- Skews the jet that drives a pool cleaner, by up to 20° each way, so that each pass takes a new line.
- Datum: the vane's upright axis, z = 0 on the floor of the outlet duct. The duct is 34 mm wide and 31 mm high, and the jet runs toward +x.
- Lower bearing: a bore of 7.7 mm, from z = -5 to 0.
- Upper bearing: a socket of 3.4 mm in a boss that ends at z = 27.5; the socket is 3.5 mm deep.
- Below the lower bearing a lever must be keyed on. Its bore is 7.56 mm with a flat 3.08 mm from the axis on the upstream side (-x), from z = -9.1 to -5.4, over a 3.4 mm screw hole.
- An outlet flap hangs downstream, hinged at x = 23.5, z = 29, 2 mm thick, its lower edge 10° outward.
- Jet: 100 l/min, 3 N of thrust. Sandy pool water.
- Make 60,000 a year.

At 20° the jet's 3 N gives a side force of 3 x sin 20° = 1 N. The blade should pass that on without much torque, because a hand-set lever holds it. So the axis lies 8 mm behind the leading edge of a 29 mm blade, close to where the water's force acts.

The blade is 2.3 mm thick at its lower edge and 1.7 mm at the top, and runs from just above the floor to 0.4 mm under the upper boss. About 4 mm of the duct above it stays unguided, which costs a little steering. Its tail ends nearly 2 mm before the shut flap.

Acetal runs wet in both bearings. The lower journal is 7.4 mm at its end and takes the lever's load; the upper pivot is a slim pin of about 2.9 mm. A foot 11.4 mm across is drawn 0.3 mm above the floor round the bore. The vane settles by that much, and the blade's lower edge, level with the foot, then rests on the floor too. Below the journal the shaft has a flat for the lever and a pilot hole for a 2.9 mm screw. All but the short flatted end tapers away from one parting line under the blade.

CAD program (FreeCAD, mm):

```python
"""Jet vane. Stands in the outlet duct and skews the jet. Heights are those in the whole cleaner: the duct's floor, the brief's z = 0, lies at z = 109 here."""

import math
import FreeCAD as App
import Part
from FreeCAD import Vector

DRAFT = 0.6  # on ribs, bosses and bores
SMALL_PILOT = 2.3
CAP_TOP_Z = 140
CASING_Z = 109
VANE_BLADE = (-8, 21)
VANE_SHAFT = 7.4
VANE_FLAT = 3
VANE_PIVOT = 3
TILLER_Z = 97.5
TILLER_T = 2.4
BEARING_Z = 104


def slope(degrees):
    return math.tan(math.radians(degrees))


def outline(x0, x1, y0, y1, z, r, grow=0):
    """A closed outline, anticlockwise with corners of radius r, moved outward by grow."""
    centres = [(x1 - r, y1 - r), (x0 + r, y1 - r), (x0 + r, y0 + r), (x1 - r, y0 + r)]
    radius = r + grow
    arcs = []
    for k, (x, y) in enumerate(centres):
        angles = [math.radians(90 * k + a) for a in (0, 45, 90)]
        arcs.append([Vector(x + radius * math.cos(a), y + radius * math.sin(a), z) for a in angles])
    edges = []
    for before, arc in zip(arcs[-1:] + arcs, arcs):
        edges.append(Part.LineSegment(before[2], arc[0]).toShape())
        edges.append(Part.Arc(*arc).toShape())
    return Part.Wire(edges)


def slab(x0, x1, y0, y1, z0, z1, draft, r):
    """An outline at z0, drawn to z1 with draft."""
    bottom = outline(x0, x1, y0, y1, z0, r)
    top = outline(x0, x1, y0, y1, z1, r, -abs(z1 - z0) * slope(draft))
    return Part.makeLoft([bottom, top], True, True)


def post(d, z0, z1, draft=DRAFT):
    """A boss or cored hole, d across at z0, drawn to z1 with draft."""
    height = abs(z1 - z0)
    way = Vector(0, 0, math.copysign(1, z1 - z0))
    return Part.makeCone(d / 2, d / 2 - height * slope(draft), height, Vector(0, 0, z0), way)


SOCKET_Z = CAP_TOP_Z - 3.5
VANE_Z, VANE_END = CASING_Z + 0.3, TILLER_Z + TILLER_T


def vane_flat(z0, z1):
    """The flatted end of the vane's shaft."""
    shaft = Part.makeCylinder(VANE_SHAFT / 2, z1 - z0, Vector(0, 0, z0))
    return shaft.common(Part.makeBox(VANE_FLAT + 9, 18, z1 - z0, Vector(-VANE_FLAT, -9, z0)))


journal_end = BEARING_Z - 0.3
blade = slab(*VANE_BLADE, -1.15, 1.15, VANE_Z, SOCKET_Z - 0.4, DRAFT, r=1)
vane = blade.multiFuse([
    post(VANE_SHAFT + 4, VANE_Z, VANE_Z + 1.5, draft=20),
    post(VANE_PIVOT + 0.5, VANE_Z, CAP_TOP_Z - 0.6),
    post(VANE_SHAFT + 2 * (VANE_Z - journal_end) * slope(DRAFT), VANE_Z, journal_end),
    vane_flat(VANE_END, journal_end),
]).removeSplitter()
vane = vane.cut(post(SMALL_PILOT, VANE_END, VANE_Z - 0.8))

result = vane
Part.show(result)
```
